A drone's autopilot and radio need a housing on top of the hub plate, against showers and knocks. Sizes are from the hub's centre and the plate's top, nose at -y, left at +x. Tapped M3 blocks face outward 82.4 mm from the centre and 4 mm up: at x = ±28 front and rear, and midway on the four diagonals. A 2 mm octagonal lid, 170 mm across flats, closes the top with 2.9 mm tapping screws at (±76, ±16). The lid slides off rearward past a 5 mm mast at (0, -58), so it has a 6 mm slot open to the front, which must be filled.

The autopilot stands 19 mm high. The radio's lamps, on the right at y = -13, must be visible; it stands on the plate, 38 mm wide and 24 mm high, with its outer face at x = -86. An M6 antenna stud leaves on the right at y = 26, 27 mm up, two 2 mm battery leads on the left at y = 12, 6 mm up, and an aerial cable through the rear left diagonal. A canister begins at y = 88. We build 40 a year.

Forty housings a year don't pay for a mould, and this one has bosses and openings on several sides. Powder-printed PA12 makes them all in one piece without supports.

The wall follows the lid's octagon, 170 mm across flats, so the rear face stays 3 mm clear of the canister. It is 2.5 mm thick and meets the blocks with 0.1 mm of play. At 43 mm high it leaves 24 mm over the autopilot for cables.

Four bosses, 8 mm across and 11 mm deep, grow from the side walls for the lid's screws, with 2.3 mm pilots. A 5.4 mm wide tongue on the front wall fills the lid's slot, flush with its top, and stops 0.5 mm short of the mast. A 40 x 25 mm window shows the radio, whose face stands 1 mm proud of the wall. The stud and the battery leads get 6.5 mm holes, and the aerial cable a 6 mm hole for a grommet.

By themselves these fits would let showers in: 1 mm stays open at both sides of the radio and over it, the battery leads fill only a fifth of their hole, and in the lid's slot 0.3 mm stays open at both sides of the tongue and 0.5 mm round the mast. So once the housing and the lid are screwed on, a bead of neutral-cure silicone closes the gap round the radio, the hole round the leads, and the slot along the tongue and round the mast; a blade cuts it when the lid or the housing has to come off, and a fresh bead follows when they are back on.

CAD program (CadQuery, mm):

```python
"""Cover."""

import math
import cadquery as cq

THIN = 2  # laminate
SHEET = 1.9
M3_CLEAR = 3.4
ARM_Z = 498
ARM_ANGLES = (225, 315, 45, 135)  # front right, front left, rear left, rear right
HUB_GAP = 36
HUB_ROOF = ARM_Z + HUB_GAP / 2
HUB_TOP = HUB_ROOF + SHEET
COVER_FLATS, COVER_H, COVER_WALL = 170, 43, 2.5
LID_SCREWS = [(x, y) for x in (-76, 76) for y in (-16, 16)]
TAPPING_PILOT, BOSS_D, BOSS_H = 2.3, 8, 11
COVER_SCREWS = [(90, -28), (90, 28), (270, -28), (270, 28)] + [(a, 0) for a in ARM_ANGLES]  # wall, place along it
BAR = 7.938
WINDOW_Y, WINDOW_W, WINDOW_H = -13, 40, 25
CELL_WAY = (12, 6)
WHIP_Y = 26
WHIP_Z = 545
MAST_Y = -58
MAST_D = 5
MAST_SLOT, SLOT_PLAY = MAST_D + 1, 0.3
GPS_WAY_D = 6
GPS_WAY = (45, -11, 30)  # wall of the cover, place along it and height


def octagon(flats):
    """Corners of an octagon with flats square to x and y."""
    r = flats / 2 / math.cos(math.pi / 8)
    angles = [math.radians(22.5 + 45 * i) for i in range(8)]
    return [(r * math.cos(a), r * math.sin(a)) for a in angles]


def wall_drill(wall, along, z, d):
    """A drill through the wall at that angle, at a place along it and a height."""
    return (
        cq.Workplane("YZ", origin=(COVER_FLATS / 2, along, z))
        .circle(d / 2)
        .extrude(-COVER_WALL)
        .rotate((0, 0, 0), (0, 0, 1), wall)
    )


cover = (
    cq.Workplane("XY")
    .polyline(octagon(COVER_FLATS))
    .close()
    .polyline(octagon(COVER_FLATS - 2 * COVER_WALL))
    .close()
    .extrude(COVER_H)
)
bosses = (
    cq.Workplane("XY", origin=(0, 0, COVER_H))
    .pushPoints([(x + math.copysign(2, x), y) for x, y in LID_SCREWS])
    .slot2D(BOSS_D + 4, BOSS_D)
    .extrude(-BOSS_H)
)
# fills the lid's slot, flush with its top
tongue = cq.Workplane("XY", origin=(0, -COVER_FLATS / 2, COVER_H - 2 * THIN)).box(
    MAST_SLOT - 2 * SLOT_PLAY,
    COVER_FLATS / 2 + MAST_Y - MAST_SLOT / 2,
    3 * THIN,
    centered=(True, False, False),
)
cover = cover.union(bosses).union(tongue)

# Silicone closes the gaps round the radio, the battery leads, the tongue and the mast once the lid is on
window = cq.Workplane("XY", origin=(-COVER_FLATS / 2, WINDOW_Y, 0)).box(
    4 * COVER_WALL, WINDOW_W, WINDOW_H, centered=(True, True, False)
)
pilots = (
    cq.Workplane("XY", origin=(0, 0, COVER_H))
    .pushPoints(LID_SCREWS)
    .circle(TAPPING_PILOT / 2)
    .extrude(-BOSS_H)
)
cover = cover.cut(window).cut(pilots)

for wall, along in COVER_SCREWS:
    cover = cover.cut(wall_drill(wall, along, BAR / 2, M3_CLEAR))
cover = cover.cut(wall_drill(*GPS_WAY, GPS_WAY_D))
cover = cover.cut(wall_drill(180, -WHIP_Y, WHIP_Z - HUB_TOP, 6.5))
cover = cover.cut(wall_drill(0, *CELL_WAY, 6.5))

result = cover
```
